Base of a 36 kg indoor robot; one needed. Datum: midway between the drive wheels, x sideways, y rearward, z from the floor. Top face at z 31.5.

- Four guide rods, 8 mm ends, at (±142, ±44), upright and parallel.
- Wheel blocks, M6, at x ±134, y −152, −132, 218, 238. Up to 180 N a wheel. These omni wheels, 100 mm, run at x ±148 to ±188, with their axles at y −142 and 228, z 50.
- Pillars, M8, at (±118, ±75).
- Cover feet: outer faces at x ±218, M5 from the side at y ±78, z 42. The cover's rim is at z 50.
- Rear panel, M5, at (±40, 218).
- Battery tray, M4, at (±22, −28) and (±22, 52); 25 mm straps at x ±41, y −58 and 82.
- M3 units: 52 × 84 round (−77, −82); 48 × 77 round (117, 130); (80, 192), (80, 232); underneath (±41, −104), (±18, −84), (±105, −139), (±105, −153).
- Grommet, 18 mm, at (−124, −103).
- Drive wheels, 125 mm, at x ±165 to ±195, move 12 down and 10 up, and come off sideways.

One plate has to locate everything, so I laser-cut it from 5 mm S235 and bend up only four tabs. The rod holes are reamed in a jig afterwards, because they set the drives' alignment, and the small threads are tapped there too. The 5.5 mm holes in the tabs are also drilled after bending: they begin 3 mm from the bend, which would draw them oval.

With 180 N on a rear wheel, 153 mm behind the pillars, the plate bends with 27.5 N m. Even if only a 56 mm strip at its edge carries that, less the 9 mm pillar hole, the stress is 141 MPa, and S235 yields at 235. The front wheels, 67 mm ahead of the pillars, give 62 MPa.

Beside each drive wheel the edge lies at x 160, 5 mm from the tyre, and the notch is open outward so that the wheel slides off its axle. Wings 30 mm wide run past the notch on both sides. Their tabs end at z 49, just below the cover's rim, and take the cover's screws level from outside. The straps pass through four slots of 31 × 5 mm.

CAD program (CadQuery, mm):

```python
"""Chassis. The solid's z = 0 is the plate's underside, 26.5 above the floor."""

import math

import cadquery as cq

LEFT, RIGHT = 1, -1  # the robot's own sides, as the sign of x; it faces -y
FRONT, REAR = -1, 1
CLEAR = {2.2: 2.4, 3: 3.4, 4: 4.5, 5: 5.5, 6: 6.6, 8: 9}  # ISO 273 medium clearance holes
RIM_Z = 50
PLATE = 5
WHEEL_D = 125
WHEEL_WIDE = 30
TRACK = 360
AXLE_Z = WHEEL_D / 2
DROOP = 12
CARRIER_THICK = 32
CARRIER_ABOVE = 33
BUSH_LONG = 49  # a drive's ball bushing, under its flange; with the drive right down, it rests on a bump ring on the chassis
BUMP_THICK = 3
FLOOR_Z = AXLE_Z + CARRIER_ABOVE - BUSH_LONG - DROOP - BUMP_THICK  # top of the chassis
CHASSIS_Z = FLOOR_Z - PLATE
CHASSIS_END, CHASSIS_NOSE, CHASSIS_ARM_X, CHASSIS_CORNER, WHEEL_NOTCH_X = 19, 130, 90, 4, 160  # the ends lie past the omni axles
WING_Y, WING_WIDE, TAB_X, TAB_TOP, TAB_SCREW_Z = 78, 30, 218, RIM_Z - 1, 42
HUB_SPACER = 7
HUB_X = TRACK / 2 - WHEEL_WIDE / 2
CARRIER_X = HUB_X - HUB_SPACER  # outer face
GUIDE_X = CARRIER_X - CARRIER_THICK / 2
GUIDE_Y = 44
GUIDE_SPIGOT_D = 8
OMNI_X = 168
OMNI_Y = {FRONT: -142, REAR: 228}
OMNI_SLEEVE = 44
BLOCK = (24, 32, 30)
BLOCK_SCREW_Y = 10
BLOCK_X = OMNI_X - OMNI_SLEEVE / 2  # outer face
HOLDER_SCREW_X = 105
HOLDER_SCREW_Y = (-153, -139)
LINE_SENSOR_Y = -104
LINE_SENSOR_HOLES = 82
FLOOR_SENSOR_Y = -84
FLOOR_SENSOR_HOLES = 36
BATTERY = (80, 222, 145)
TRAY_SCREW_GRID = (44, 80)
BATTERY_Y = 12
STRAP_X = BATTERY[0] / 2
STRAP_Y = 70
STRAP_THICK = 1.5
STRAP_SLOT = 31
PILLAR_AT = (118, 75)
SMALL_GROMMET_AT = (-124, -103)
SMALL_GROMMET_HOLE = 18
CONTROLLER_GRID = (52, 84)
CONTROLLER_AT = (-77, -82)
DRIVER_GRID = (48, 77)
DRIVER_AT = (117, 130)
SHUNT_AT = (80, 212)
MODULE_GRID = 40
REAR_SCREW_AT = (40, 218)


def corners(x, y):
    return [(i * x, j * y) for j in (FRONT, REAR) for i in (LEFT, RIGHT)]


def grid(wide, high):
    return corners(wide / 2, high / 2)


GUIDES = corners(GUIDE_X, GUIDE_Y)
BLOCKS = [(side * (BLOCK_X - BLOCK[0] / 2), OMNI_Y[end]) for side, end in corners(1, 1)]
BOARD_POSTS = [(x + u, y + v) for (x, y), holes in ((CONTROLLER_AT, CONTROLLER_GRID), (DRIVER_AT, DRIVER_GRID)) for u, v in grid(*holes)]
BLOCK_SCREWS = [(x, y + j * BLOCK_SCREW_Y) for x, y in BLOCKS for j in (FRONT, REAR)]
PILLAR_SCREWS = corners(*PILLAR_AT)
REAR_SCREWS = [(s * REAR_SCREW_AT[0], REAR_SCREW_AT[1]) for s in (LEFT, RIGHT)]
TRAY_SCREWS = [(x, BATTERY_Y + y) for x, y in grid(*TRAY_SCREW_GRID)]
HOLDER_SCREWS = [(s * HOLDER_SCREW_X, y) for s in (LEFT, RIGHT) for y in HOLDER_SCREW_Y]
SENSOR_SCREWS = [(s * holes / 2, y) for holes, y in ((LINE_SENSOR_HOLES, LINE_SENSOR_Y), (FLOOR_SENSOR_HOLES, FLOOR_SENSOR_Y)) for s in (LEFT, RIGHT)]
SHUNT_SCREWS = [(SHUNT_AT[0], SHUNT_AT[1] + j * MODULE_GRID / 2) for j in (FRONT, REAR)]


def chassis_plan(reach):
    """The flat chassis, with wings that run out to reach. The notches between them are open, so that a drive wheel slides off its axle."""
    front, rear = (OMNI_Y[end] + end * CHASSIS_END for end in (FRONT, REAR))
    near, far = WING_Y - WING_WIDE / 2, WING_Y + WING_WIDE / 2
    wing = [(BLOCK_X, far), (reach, far), (reach, near), (WHEEL_NOTCH_X, near)]
    left = [(CHASSIS_ARM_X, -CHASSIS_NOSE), (CHASSIS_ARM_X, front), (BLOCK_X, front), *((x, -y) for x, y in wing), *reversed(wing), (BLOCK_X, rear)]
    return (
        cq.Workplane("XY")
        .polyline(left + [(-x, y) for x, y in reversed(left)])
        .close()
        .extrude(PLATE)
        .edges("|Z")
        .filter(lambda e: abs(e.Center().x) < reach - 1)  # the wings' ends stay square, for the tabs
        .fillet(CHASSIS_CORNER)
    )


fold = TAB_X - PLATE
bend = math.sqrt(0.5) * PLATE
tab = (
    cq.Workplane("XZ")
    .moveTo(fold, 0)
    .threePointArc((fold + 2 * bend, 2 * PLATE - 2 * bend), (TAB_X + PLATE, 2 * PLATE))
    .lineTo(TAB_X + PLATE, TAB_TOP - CHASSIS_Z)
    .lineTo(TAB_X, TAB_TOP - CHASSIS_Z)
    .lineTo(TAB_X, 2 * PLATE)
    .threePointArc((fold + bend, 2 * PLATE - bend), (fold, PLATE))
    .close()
    .extrude(WING_WIDE / 2, both=True)
    .edges("|X")
    .fillet(CHASSIS_CORNER)
)
cover_screw = cq.Workplane("YZ", origin=(TAB_X, 0, TAB_SCREW_Z - CHASSIS_Z)).circle(CLEAR[5] / 2).extrude(PLATE)
tab = tab.cut(cover_screw)

chassis = (
    chassis_plan(fold)
    .faces(">Z")
    .workplane(origin=(0, 0, PLATE))
    .pushPoints([(x, BATTERY_Y + y) for x, y in corners(STRAP_X + STRAP_THICK / 2, STRAP_Y)])
    .slot2D(STRAP_SLOT, PLATE, 90)
    .cutThruAll()
    .pushPoints([SMALL_GROMMET_AT])
    .hole(SMALL_GROMMET_HOLE)
    .pushPoints(BLOCK_SCREWS)
    .hole(CLEAR[6])
    .pushPoints(PILLAR_SCREWS)
    .hole(CLEAR[8])
    .pushPoints(REAR_SCREWS)
    .hole(CLEAR[5])
    .pushPoints(GUIDES)
    .hole(GUIDE_SPIGOT_D)
    # threads
    .pushPoints(BOARD_POSTS + HOLDER_SCREWS + SENSOR_SCREWS + SHUNT_SCREWS)
    .hole(3)
    .pushPoints(TRAY_SCREWS)
    .hole(4)
)
for end in (FRONT, REAR):
    left_tab = tab.translate((0, end * WING_Y, 0))
    chassis = chassis.union(left_tab).union(left_tab.mirror("YZ"))

result = chassis
```
